The last joint of a robot arm carries a pot-shaped tool mount, and this part connects the two. Its upper rim is the datum. From above comes the joint's flange, with a 70.9 mm spigot, 5 mm long, that lies flat on whatever is below it. Ten M3 screws on a 62 mm circle, in 30° steps without 0° and 180°, reach 4.4 mm beyond the spigot. A radial M3 screw at 0°, 3.4 mm below the rim, fixes the angle. The pot's edge lies 10 mm below the rim. It is 76 mm outside and 56 mm inside, with twelve M2 threads, 6 mm deep, on a 64 mm circle from 15° in 30° steps. Wires pass through the middle. The joint's peak is 34 N·m, in twist or tilt. One goes into each of 2,000 arms a year.

The ring is turned from 6061 tube, 76 mm outside like the pot. A recess of 71 mm, 5 mm deep, takes the joint's spigot and leaves a 5 mm floor.

That floor does two jobs. The M3 threads run right through it and hold the screws over 4.4 mm. Between them, twelve M2 screws go down into the pot. Their heads are countersunk, because the spigot lies flat on the floor above them. Tilting at 34 N·m pulls 4 × 34 / (12 × 0.064) = 177 N on the most loaded M2 screw.

Underneath, a spigot 1.5 mm high and 55.96 mm across centres the ring in the pot. The bore is 47 mm, which leaves the spigot 4.5 mm of wall and the wires plenty of room. The radial M3 thread passes through the 2.5 mm rim, and a shallow spot face gives its screw head a flat seat.

The part in CadQuery (millimetres):

```python
"""Tool ring. Z = 0 is the joint's origin, so the ring's upper rim lies at z = -54."""

from math import cos, radians, sin
import cadquery as cq

EDGE = 0.4  # lead-in chamfer on turned edges
SLIP = 0.04  # play of a spigot, off the shaft
CLEAR = {2: 2.4, 2.5: 2.9, 3: 3.4, 4: 4.5, 6: 6.6, 8: 9}
COUPLING = 11  # from a housing's shoulder to the rim of the next port
RECESS = 5  # depth of a port's centring recess, and thickness of the keyhole plate in it
PORT_RIM = 2.5
LOCATOR = 3.4  # from a port's rim to its radial M3 locating screw


def polar(radius, angle):
    return (radius * cos(radians(angle)), radius * sin(radians(angle)))


def evenly(count, first=0):
    return [first + 360 * k / count for k in range(count)]


def circle(diameter, angles):
    return [polar(diameter / 2, angle) for angle in angles]


port_d, nose = 76, 43
screw, coupling_circle = 3, 62
coupling_angles = [a for a in evenly(12) if a % 180]
spigot_d = port_d - 2 * PORT_RIM

# Levels along the axis
z_mate = -nose - COUPLING
z_face = z_mate - RECESS

TOOL_RING, TOOL_RING_BORE, TOOL_SCREW_CIRCLE = 10, 47, 64
TOOL_ROOM = 56
Z_TOOL_BODY = z_mate - TOOL_RING

spigot = Z_TOOL_BODY - 1.5
spigot_r = (TOOL_ROOM - SLIP) / 2
port_r = port_d / 2
recess_r = spigot_d / 2
bore_r = TOOL_RING_BORE / 2

# Half section, with its square outer corners chamfered
corners = [
    (bore_r + EDGE, spigot),
    (spigot_r - EDGE, spigot),
    (spigot_r, spigot + EDGE),
    (spigot_r, Z_TOOL_BODY),
    (port_r - EDGE, Z_TOOL_BODY),
    (port_r, Z_TOOL_BODY + EDGE),
    (port_r, z_mate - EDGE),
    (port_r - EDGE, z_mate),
    (recess_r + EDGE, z_mate),
    (recess_r, z_mate - EDGE),
    (recess_r, z_face),
    (bore_r + EDGE, z_face),
    (bore_r, z_face - EDGE),
    (bore_r, spigot + EDGE),
]
ring = cq.Workplane("XZ").polyline(corners).close().revolve(360, (0, 0), (0, 1))

floor = cq.Workplane("XY", origin=(0, 0, z_face))
rim_side = cq.Workplane("YZ", origin=(port_r, 0, z_mate - LOCATOR))

result = (
    ring
    # body screw holes
    .copyWorkplane(floor)
    .pushPoints(circle(TOOL_SCREW_CIRCLE, evenly(12, 15)))
    .cskHole(CLEAR[2], 4.7, 90)
    # coupling threads
    .copyWorkplane(floor)
    .pushPoints(circle(coupling_circle, coupling_angles))
    .hole(screw)
    # locating thread, with its spot face
    .copyWorkplane(rim_side)
    .pushPoints([(0, 0)])
    .cboreHole(3, 7, 0.2, depth=PORT_RIM + 0.2)
)
```
